- When a fuse holder drops open, this part catches it at 135 degrees. It also guides the holder as a lineman lifts it out.
- Coordinates (x, z) in mm from the middle of the post head's top, x towards the other post.
- It sits between two bracket cheeks, 54 mm apart, and is joined to them. Under it are 5.2 mm of copper and bronze, which it clamps to the head with M8 screws at x = -7 and 13.
- The holder turns on a pin at (-10, 60), in slots that rise towards +x at 12 degrees.
- Its two heels, 28 mm from the pin, reach 26 mm to either side of the middle. They land at (-26, 37), with faces at 49 degrees to the base and tips rounded by 1 mm. The shock is about 140 N·m.
- During lift-out the heels travel 16 mm below the slots' line.
- The hubs have a radius of 15.6 mm, with a flat 9 mm from the axis that faces down only when the holder hangs. Otherwise the pin must stay captive.
- Outdoors; 3,000 a year.

The heels touch inside their rounded tips, on average about 25 mm from the pin. They bring 140 N·m / 0.025 m = 5.6 kN, 2.8 kN each, on two small faces. A U of 5 mm mild steel meets them edge-on. S235 is easy to bend and weld, and the part is galvanised after it is welded to the cheeks.

The U is 54 mm wide and fills the gap between the cheeks, so each leg is backed by one. Its legs lie 22 to 27 mm from the middle, where the heels overlap them by 4 mm. Each landing face is 5 mm long, and the heel's rounded tip leaves about 4 mm of it in contact: 2,800 N / (4 x 4) is about 175 MPa, below S235's yield point of 235 MPa.

Behind that face the leg's edge becomes a rail, parallel to the slots and 16 mm below their line, on which the heels slide out. It then curves up round the hub to a keeper, 11 mm below the line. The hub's flat, at 9 mm, passes it; the round hub, at 15.6 mm, doesn't.

The floor clamps the conductors through two 8.5 mm holes, well clear of the bends.

CAD program (build123d, mm):

```python
"""Stop."""

from build123d import *

def along(length, angle, left=0):
    """A point (x, z) of the side view: so far along a direction, and so far to the left of it."""
    return Vector(length, left).rotate(Axis.Z, angle)


def xyz(point, y=0):
    return Vector(point.X, y, point.Y)


M8_HOLE = 8.5
HEAD_SCREWS = (-7, 13)
BAR_T = 4
LEAF_T = 1.2
BRACKET_W, BRACKET_T, FLOOR_HALF, FLOOR_Z = 60, 3, 22, BAR_T + LEAF_T
TRUNNION = Vector(-10, 60)
SLOT_ANGLE = 12
STOP_W, STOP_T = BRACKET_W - 2 * BRACKET_T, 5  # welded between the cheeks, it is also their floor
SWING = 135
LIFT = 127
HEEL_R = 28
HEEL_ANGLE = 100
HEEL_FACE = 94
HEEL = along(HEEL_R, HEEL_ANGLE)
KEEPER = 11


def corners(sketch, *points):
    return [sketch.vertices().sort_by_distance(Vector(point))[0] for point in points]


def flange(start, end, y, thickness, length):
    """A flange folded inward from the side plate at y, which lies to the left of start-end. Inner radius = thickness."""
    way = xyz(end - start)
    left = xyz((end - start).rotate(Axis.Z, 90))
    with BuildPart() as folded:
        with BuildSketch(Plane(xyz(start, y), left, left.cross(Vector(0, -y, 0)))):
            with Locations((2 * thickness, 2 * thickness)):
                Circle(2 * thickness)
                Circle(thickness, mode=Mode.SUBTRACT)
            Rectangle(2 * thickness, 2 * thickness, align=Align.MIN, mode=Mode.INTERSECT)
            with Locations((0, 2 * thickness)):
                Rectangle(thickness, length - 2 * thickness, align=Align.MIN)
        extrude(amount=way.length, dir=way.normalized())
    return folded.part


def stop_leg():
    """The holder's heel lands on the short face in front, and slides over the rail behind it as the holder is lifted out.
    The rail curves up round the holder's hub, into the keeper."""
    foot, heel = FLOOR_Z + 2 * STOP_T, TRUNNION + HEEL.rotate(Axis.Z, SWING)
    drop = -HEEL.rotate(Axis.Z, LIFT - SLOT_ANGLE).Y
    cradle = [TRUNNION + along(x, SLOT_ANGLE, -z) for x, z in (((drop ** 2 - KEEPER ** 2) ** 0.5, KEEPER), (0, drop))]
    rear = Axis(cradle[0], along(1, SLOT_ANGLE)).intersect(Axis((FLOOR_HALF, 0, 0), (0, 1, 0)))
    front = Axis(cradle[1], along(1, SLOT_ANGLE)).intersect(Axis(heel, along(1, HEEL_FACE + SWING)))
    with BuildSketch() as leg:
        with BuildLine():
            Polyline(cradle[1], front, heel, (-FLOOR_HALF, foot), (FLOOR_HALF, foot), rear, cradle[0])
            RadiusArc(*cradle, drop)
        make_face()
        fillet(corners(leg, rear), 5)
    return leg.sketch


side = STOP_W / 2
with BuildPart() as stop:
    for y in (-side, side):
        with BuildSketch(Plane.XZ.offset(-y)):
            add(stop_leg())
        extrude(amount=STOP_T * y / side)
        add(flange(Vector(-FLOOR_HALF, FLOOR_Z), Vector(FLOOR_HALF, FLOOR_Z), y, STOP_T, side))
    with Locations(*[(x, 0, FLOOR_Z + STOP_T) for x in HEAD_SCREWS]):
        Hole(M8_HOLE / 2, STOP_T)

result = stop.part
```
